- Rear section of a 20 mm strut barrel. It covers the encoder board and lets the cable out. It carries 450 N of thrust.
- Datum: the rear shoulder, on the barrel's axis.
- Behind: a socket, M14 × 0.5, 6.3 mm deep, with a bore for a 13 × 0.7 O-ring.
- In front, at 32 mm: the next section's M18 × 0.5 spigot, 5.5 mm long, with a 17 × 0.7 O-ring.
- Board: 15.8 mm across, rear face at 11.5 mm. Its plug, 8 × 2.9 mm, sits 3 mm off axis and reaches back to 5.3 mm.
- Cable: 4 mm, leaving sideways at 5 mm, opposite the plug. A rubber ring, 6.5 mm across and 4 mm long, and a hollow M7 × 0.5 screw grip it.
- A 0.8 mm sensor lead runs out through the rear.
- Disinfectant splashes. 60 a year.

The cable grip needs depth in the wall, and a 20 mm barrel has little. So the space for the plug is moved off the axis: an 11 mm pocket, 2.5 mm to one side, leaves 7 mm of steel on the other. The rubber ring's seat and the M7 thread are cut into that side, and only the screw's end stands out.

In front of the pocket the bore is 16.5 mm, which clears the board. An 8 mm passage through the spigot takes the sensor lead and the loop of the cable's cores. It lies 1.5 mm off axis and leaves about 1.1 mm of wall under the O-ring groove.

I turn it from 303 stainless: cup and front socket first, then the spigot. Pocket and cable seat follow on the mill. The front socket has a 20° lead-in for the O-ring, and the outside is polished for wiping.

CAD program (FreeCAD, mm):

```python
"""Tail housing. Rear barrel section; it covers the encoder, and its thick side holds the cable's gland."""

import math
import FreeCAD as App
import Part
from FreeCAD import Vector

BARREL_D = 20
TAIL_AT = 21
SLEEVE_AT = 53
SEAM_THREAD = 18
FINE_PITCH = 0.5
SEAM_CORE = SEAM_THREAD - FINE_PITCH
SPIGOT, SOCKET_THREAD, SOCKET_DEEP = 5.5, 6.3, 7.3
SEAL_UNDER, SEAL_OVER, SEAL_AT, SEAL_WIDE, SEAL_DEEP = 0.8, 0.3, 2, 1.1, 2.1  # groove and bore against the seam's thread: 21% squeeze
SEAL_LEAD_LONG, SEAL_LEAD_ANGLE = 0.7, 20  # lead-in to ISO 3601-2, wider than the unsqueezed ring and ending short of its groove; its edges are rounded in polishing
TAIL_THREAD, TAIL_BORE, TAIL_FLOOR = 14, 16.5, 30.3
POCKET_D, POCKET_OFF, POCKET_FLOOR = 11, -2.5, 22.5  # for the board's plug; it lies off the axis and leaves a thick wall for the gland
PASSAGE_D, PASSAGE_OFF = 8, -1.5  # for the loop of the cable's cores and the gauge's lead
CABLE_HOLE = 4.2
CABLE_AT = 26
GLAND_THREAD = 7
GLAND_FLOOR = 3.8
GLAND_THREAD_TO = 6.4
GLAND_CORE = GLAND_THREAD - FINE_PITCH


def corners(outline):
    """The outline's points (radius, 0, z), from the axis and back to it, with its chamfers worked in."""
    plain = [(0, outline[0][1]), *outline, (0, outline[-1][1])]
    points = []
    for k, (d, z, *broken) in enumerate(plain):
        here = Vector(d / 2, 0, z)
        if broken:
            for n in (k - 1, k + 1):
                toward = Vector(plain[n][0] / 2, 0, plain[n][1]) - here
                points.append(here + toward.normalize() * broken[0])
        else:
            points.append(here)
    return points


def revolved(points):
    """Solid of a half section, turned about z."""
    face = Part.Face(Part.makePolygon(points + [points[0]]))
    return face.revolve(Vector(0, 0, 0), Vector(0, 0, 1), 360)


def groove(root_d, z, wide):
    """Half section of an outside groove that begins at z."""
    r = root_d / 2
    return [Vector(r, 0, z), Vector(r + 2, 0, z), Vector(r + 2, 0, z + wide), Vector(r, 0, z + wide)]


def seam_socket(z, d=SEAM_THREAD):
    """Threaded socket of a barrel seam with its mouth at z, and the bore for the O-ring with its lead-in."""
    bore, flare = d + SEAL_OVER, SEAL_LEAD_LONG * math.tan(math.radians(SEAL_LEAD_ANGLE))
    return [(d, z - SOCKET_THREAD), (d, z - SEAL_DEEP - 0.15), (bore, z - SEAL_DEEP), (bore, z - SEAL_LEAD_LONG), (bore + 2 * flare, z)]


def socket_floor(z):
    return [(SEAM_CORE, z - SOCKET_DEEP), (SEAM_CORE, z - SOCKET_THREAD)]


def barrel(length, edge=0.2, d=SEAM_THREAD, rear_edge=0.2):
    """A barrel section with its threaded spigot behind z = 0."""
    return [(d, -SPIGOT, 0.35), (d, 0), (BARREL_D, 0, rear_edge), (BARREL_D, length, edge)]


def seal_groove(d=SEAM_THREAD):
    """Half section of the O-ring's groove in such a spigot."""
    return groove(d - SEAL_UNDER, -SEAL_AT, SEAL_WIDE)


TAIL_LONG = SLEEVE_AT - TAIL_AT
TAIL_OUT = barrel(TAIL_LONG, d=TAIL_THREAD, rear_edge=0.8)
TAIL_IN = [(TAIL_BORE, TAIL_FLOOR - TAIL_AT), (TAIL_BORE, TAIL_LONG - SOCKET_DEEP), *socket_floor(TAIL_LONG), *seam_socket(TAIL_LONG)]

part = revolved(corners(TAIL_OUT))
part = part.cut(revolved(corners(TAIL_IN)))
part = part.cut(revolved(seal_groove(TAIL_THREAD)))
part = part.cut(Part.makeCylinder(POCKET_D / 2, TAIL_LONG, Vector(POCKET_OFF, 0, POCKET_FLOOR - TAIL_AT)))
part = part.cut(Part.makeCylinder(PASSAGE_D / 2, 2 * TAIL_LONG, Vector(PASSAGE_OFF, 0, -TAIL_LONG)))
for d, floor in ((CABLE_HOLE, 0), (GLAND_CORE, GLAND_FLOOR), (GLAND_THREAD, GLAND_THREAD_TO)):
    part = part.cut(Part.makeCylinder(d / 2, BARREL_D, Vector(floor, 0, CABLE_AT - TAIL_AT), Vector(1, 0, 0)))

result = part.removeSplitter()
Part.show(result)
```
